This piece keeps the body of a milling head from turning, yet lets it swivel to any angle when slackened. It grips a steel barrel 66.97 mm across and holds a 17.99 mm pin, parallel to it at 65 mm. Heights are from its underside, which rests on a 72 mm step of the barrel. Round that step, 0.2 mm lower, lies a 98 mm ring with a scale in degrees, to be read against the piece. A bearing sits inside the barrel up to 9 mm, and must not be squeezed. The barrel ends at 28 mm, under a cap 69 mm across and 6 mm thick. The pin takes 2,615 N sideways at up to 69.5 mm, which puts 170 Nm on the grip. Round the pin, a 22 mm spring seats at 26.5 mm, and a 34 mm sleeve comes down to 32 mm. A guide screw (6 mm shoulder, M5) stands 40.5 mm from the barrel's axis, towards the pin, its shoulder ending at 23 mm. Mass limit 0.8 kg; coolant; 1,000 a year.

In steel this shape, about 171 cm³, would weigh 1.3 kg. In 6061-T6 it weighs 0.46 kg, so it is milled from plate and anodised. Both main bores are cut in one set-up, which keeps them parallel.

The collar is 34 mm high, with a 2 mm slit opposite the arm. Two M6 screws draw it shut, with 13 mm of thread in the aluminium. The bore is relieved by 0.3 mm a side for the lowest 10 mm, so it grips only above the bearing, over 17.5 mm. I estimate 245 Nm of hold when dry, against 170 Nm. That needs a test, and oil will lower it.

The arm is 46 mm wide. The pin lies in 26.5 mm of bore, where the load presses about 75 MPa on the edge, well under the metal's yield. An M10 set screw in the arm's end fixes the pin's height. A recess round the cap leaves the slack collar 0.5 mm of rise.

CAD program (CadQuery, mm):

```python
"""Collar."""

from math import radians, tan
import cadquery as cq

PITCH = {3: 0.5, 4: 0.7, 5: 0.8, 6: 1, 10: 1.5, 16: 2}  # ISO coarse threads
CLEARANCE = {3: 3.4, 4: 4.5, 6: 6.6}  # ISO 273
RIM_D = 98
COLLAR_Z, COLLAR_H = 79, 34
COLLAR_TOP = COLLAR_Z + COLLAR_H
BARREL_D = 67
CAP_D = 69
CAP_T = 6
PIN_X = -65
PIN_D = 18
ARM_R = 23
ARM_BLEND = 12
COLLAR_EDGE = 0.8
PIN_M, PIN_SCREW_Z, WELL_D, WELL_DEEP = 10, 13, 36, 2
GRIP_FROM, GRIP_RELIEF_D = 10, BARREL_D + 0.6  # the bore grips only above the upper bearing
SPRING_POCKET_D, SPRING_POCKET_DEEP, CAP_ROOM_D, CAP_ROOM_DEEP = 23, 7.5, CAP_D + 0.6, CAP_T + 0.5
SLIT_W, CLAMP_M, CLAMP_X, CLAMP_SPACING, CLAMP_SEAT, CLAMP_TAP_END = 2, 6, 41, 16, 9.5, 16
POCKET_X, CLAMP_POCKET = 42.5, (14.4, 27.4, 5.5)
CLAMP_ZS = [COLLAR_H / 2 + side * CLAMP_SPACING / 2 for side in (-1, 1)]
INDEX_DEEP, INDEX_L = 0.2, 5  # a V line, 0.4 wide, to read the scale by
SLEEVE_Z = 118
SLEEVE_FLANGE_T = 6
LATCH_T = 3
LATCH_Z = SLEEVE_Z + SLEEVE_FLANGE_T
GUIDE_X = -40.5
GUIDE_D = 6
GUIDE_L = 25
GUIDE_M = 5
GUIDE_THREAD_L = 9.5
GUIDE_SUNK = COLLAR_TOP + GUIDE_L - LATCH_Z - LATCH_T
GUIDE_TAP_DEEP = GUIDE_SUNK + GUIDE_THREAD_L + 1.5


def tapped(d, deep):
    """A blind tapped hole under z = 0, with the drilled room below its thread."""
    core, drilled = d - PITCH[d], deep + 2 * PITCH[d]
    return (
        cq.Workplane("XZ")
        .polyline([(0, 0), (d / 2, 0), (d / 2, -deep), (core / 2, -deep), (core / 2, -drilled),
                   (0, -drilled - core / 2 * tan(radians(20)))])
        .close()
        .revolve(360, (0, 0, 0), (0, 1, 0))
    )


arm = cq.Workplane("XY", origin=(PIN_X / 2, 0, 0)).slot2D(2 * ARM_R - PIN_X, 2 * ARM_R).extrude(COLLAR_H)
collar = (
    cq.Workplane("XY")
    .circle(RIM_D / 2)
    .extrude(COLLAR_H)
    .union(arm)
    .edges("|Z")
    .filter(lambda e: PIN_X + 1 < e.Center().x < -ARM_R)
    .fillet(ARM_BLEND)
)
collar = collar.faces("|Z").edges().chamfer(COLLAR_EDGE)

collar = (
    collar.faces(">Z").workplane(origin=(0, 0, 0))
    .pushPoints([(0, 0)])
    .cboreHole(BARREL_D, CAP_ROOM_D, CAP_ROOM_DEEP)
)
collar = collar.cut(cq.Workplane("XY").circle(GRIP_RELIEF_D / 2).extrude(GRIP_FROM))

collar = (
    collar.faces(">Z").workplane(origin=(0, 0, 0))
    .pushPoints([(PIN_X, 0)])
    .cboreHole(PIN_D, SPRING_POCKET_D, SPRING_POCKET_DEEP)
)
collar = (
    collar.faces(">Z").workplane(origin=(0, 0, 0))
    .pushPoints([(PIN_X, 0)])
    .hole(WELL_D, WELL_DEEP)
)

collar = (
    collar.faces(">Z").workplane(origin=(0, 0, 0))
    .pushPoints([(GUIDE_X, 0)])
    .hole(GUIDE_D, GUIDE_SUNK)
)
collar = collar.cut(tapped(GUIDE_M, GUIDE_TAP_DEEP).translate((GUIDE_X, 0, COLLAR_H)))

pin_screw = (
    cq.Workplane("YZ", origin=(PIN_X - ARM_R, 0, PIN_SCREW_Z))
    .circle(PIN_M / 2)
    .extrude(ARM_R)
)
collar = collar.cut(pin_screw)

slit = cq.Workplane("XY", origin=(CLAMP_X, 0, 0)).box(
    RIM_D / 2, SLIT_W, COLLAR_H, centered=(True, True, False)
)
collar = collar.cut(slit)

pocket_w, pocket_h, pocket_r = CLAMP_POCKET
pocket = (
    cq.Workplane("XZ", origin=(POCKET_X, -CLAMP_SEAT, COLLAR_H / 2))
    .rect(pocket_w, pocket_h)
    .extrude(RIM_D / 2)
    .edges("|Y")
    .fillet(pocket_r)
)
collar = collar.cut(pocket)

clamp_holes = (
    cq.Workplane("XZ", origin=(0, -CLAMP_SEAT, 0))
    .pushPoints([(CLAMP_X, z) for z in CLAMP_ZS])
    .circle(CLEARANCE[CLAMP_M] / 2)
    .extrude(-CLAMP_SEAT)
)
collar = collar.cut(clamp_holes)
clamp_tap = tapped(CLAMP_M, CLAMP_SEAT + CLAMP_TAP_END).rotate((0, 0, 0), (1, 0, 0), 90)
for z in CLAMP_ZS:
    collar = collar.cut(clamp_tap.translate((CLAMP_X, -CLAMP_SEAT, z)))

index = cq.Workplane("XY", origin=(0, RIM_D / 2, 0)).polygon(4, 2 * INDEX_DEEP).extrude(INDEX_L)
collar = collar.cut(index)

result = collar
```
